Two of these hold a loose board on an easel's front legs; 40,000 a year. The datum is the centre of the fixing hole, on the leg's front face.

The leg is a 25 mm square tube, 25.1 over the paint, with 2.5 mm corner radii. It leans 10.6 degrees back and 14.7 degrees sideways. The 10 mm hole through it takes an M8 bolt. Users move the support to another hole by hand, reaching the back of the leg, and must not need to hold the bolt's head.

Boards are 10 to 40 mm thick and must stand clear of bolt heads 9.6 mm ahead of the leg. Their lower edge must not slide off forward. Each support carries 75 N, and 113 N without a lasting bend. When the easel folds, a neighbour comes to 19 mm from the leg's centreline on the inner side. Dry rooms, in full view.

A saddle, a shelf and a lip can be one strip, so the hook is pressed from 4 mm mild steel in a progressive die, tapped and powder coated.

The M8 thread is in the saddle. The bolt is screwed tight there and can't turn while the user works a nut behind the leg. The saddle is 27 mm wide inside, just enough for its 3.5 mm bend radii to clear the tube's corners so that it sits flat. The cheeks limit turning to about 4 degrees; the clamped bolt does the rest. Outside it is 35 mm wide, 17.5 to each side. The bolt has 1 mm of play to each side in the leg's hole, but the far cheek stops the saddle at 27 + 4 - 12.55 = 18.45 mm, within the 19 allowed even when it is shifted and turned. At 28 mm inside, with 4 mm bend radii, a saddle that is shifted and slightly turned would reach 19.4 and could strike the neighbour in folding.

The shelf puts the lip about 79 mm ahead of the leg, which leaves room for a 40 mm board clear of the bolt heads. It droops 10 degrees, to cancel the leg's lean. The lip stands 27 mm above it, with a 6 mm hole for a cord.

At the 18 mm wide root, 75 N x 73 mm gives 114 MPa, and 171 in overload, below 235.

The model, in FreeCAD:

```python
"""Hook. Saddle round the leg, shelf and lip; the origin is its bolt hole, on the leg's front face."""

import FreeCAD as App
import Part
from FreeCAD import Vector
from math import radians, tan

CORNER = 2
HOOK_T, HOOK_R, HOOK_THREAD = 4, 4, 8  # thickness, inside bend radius of shelf and lip, tapped hole that keeps its bolt from turning
SADDLE_W, SADDLE_H, CHEEK = 27, 28, 18  # inside width, height, and reach beside the leg
SADDLE_R = 3.5  # inside bend radius of the saddle, which clears the tube's corners
SHELF_Z, SHELF, SHELF_ROOT = 26, 80, 18  # top above the bolt, leg to lip, width at the leg
DROOP = 10  # takes the lean out of the shelf, so that a board settles against the lips, clear of the bolt heads
LIP_W, LIP_H, LIP_HOLE = 24, 31, 6
NECK_R = 1  # between saddle and shelf
X_AXIS = Vector(1, 0, 0)
LIP = App.Placement(Vector(0, -HOOK_T / 2, SHELF_Z - HOOK_T / 2), App.Rotation(X_AXIS, DROOP)) * App.Placement(
    Vector(0, -SHELF, 0), App.Rotation()
)  # corner of shelf and lip
SHELF_FROM = (HOOK_R + HOOK_T / 2) * tan(radians(45 + DROOP / 2))  # from the other corner to the end of its bend


def on_lip(y, z):
    """Point in the middle plane of the hook, from its place along the shelf and the lip."""
    return LIP.multVec(Vector(0, y, z))


def fillet(shape, radius, points):
    """Round the edges whose middles are nearest to the points."""
    edges = [min(shape.Edges, key=lambda e: e.CenterOfMass.distanceToPoint(p)) for p in points]
    return shape.makeFillet(radius, edges)


def saddle_block(width, y, radius):
    """Block from y to the ends of the cheeks, with its two upright edges at y rounded."""
    block = Part.makeBox(width, CHEEK - y, SADDLE_H, Vector(-width / 2, y, -SADDLE_H / 2))
    return fillet(block, radius, [Vector(x, y, 0) for x in (-width / 2, width / 2)])


half = HOOK_T / 2
eye_z = LIP_H - LIP_W / 2 - half

# leg, shelf and lip, with sharp corners first and then the bends
miter = half * tan(radians(45 + DROOP / 2))
root_outside, root_inside = on_lip(SHELF + miter, half), on_lip(SHELF - miter, -half)
lip_outside, lip_inside = on_lip(-half, -half), on_lip(half, half)
section = [
    Vector(0, 0, 0),
    root_outside,
    lip_inside,
    on_lip(half, eye_z),
    on_lip(-half, eye_z),
    lip_outside,
    root_inside,
    Vector(0, -HOOK_T, 0),
]
hook = Part.Face(Part.makePolygon(section + section[:1])).extrude(Vector(2 * LIP_W, 0, 0))
hook = hook.translated(Vector(-LIP_W, 0, 0))
for corner, radius in [
    (root_outside, HOOK_R + HOOK_T),
    (root_inside, HOOK_R),
    (lip_outside, HOOK_R + HOOK_T),
    (lip_inside, HOOK_R),
]:
    hook = fillet(hook, radius, [corner])

# the shelf widens toward the lip
side = [(LIP_W / 2, -HOOK_T), (LIP_W / 2, HOOK_R + half), (SHELF_ROOT / 2, SHELF - SHELF_FROM), (SHELF_ROOT / 2, SHELF + HOOK_T)]
corners = [Vector(x, y, -LIP_H) for x, y in side + [(-x, y) for x, y in side[::-1]]]
outline = Part.Face(Part.makePolygon(corners + corners[:1])).extrude(Vector(0, 0, 2 * LIP_H))
outline.Placement = LIP
hook = hook.common(outline)

saddle = saddle_block(SADDLE_W + 2 * HOOK_T, -HOOK_T, SADDLE_R + HOOK_T)
leg = saddle_block(SADDLE_W, 0, SADDLE_R)
hook = hook.fuse(saddle.cut(leg)).removeSplitter()
cheek_x = (SADDLE_W + HOOK_T) / 2
hook = fillet(
    hook,
    CORNER,
    [Vector(x, CHEEK, z) for x in (-cheek_x, cheek_x) for z in (-SADDLE_H / 2, SADDLE_H / 2)],
)
hook = fillet(hook, NECK_R, [Vector(x, -half, SADDLE_H / 2) for x in (-SHELF_ROOT / 2, SHELF_ROOT / 2)])

# round end of the lip, and its hole
lip_plane = LIP * App.Placement(Vector(0, half, eye_z), App.Rotation(X_AXIS, 90))
lip_end = Part.makeCylinder(LIP_W / 2, HOOK_T, Vector(0, 0, 0), Vector(0, 0, 1), 180)
lip_end.Placement = lip_plane
hook = hook.fuse(lip_end).removeSplitter()
lip_hole = Part.makeCylinder(LIP_HOLE / 2, HOOK_T)
lip_hole.Placement = lip_plane
hook = hook.cut(lip_hole)
hook = hook.cut(Part.makeCylinder(HOOK_THREAD / 2, HOOK_T, Vector(0, 0, 0), Vector(0, -1, 0)))

result = hook
Part.show(result)
```
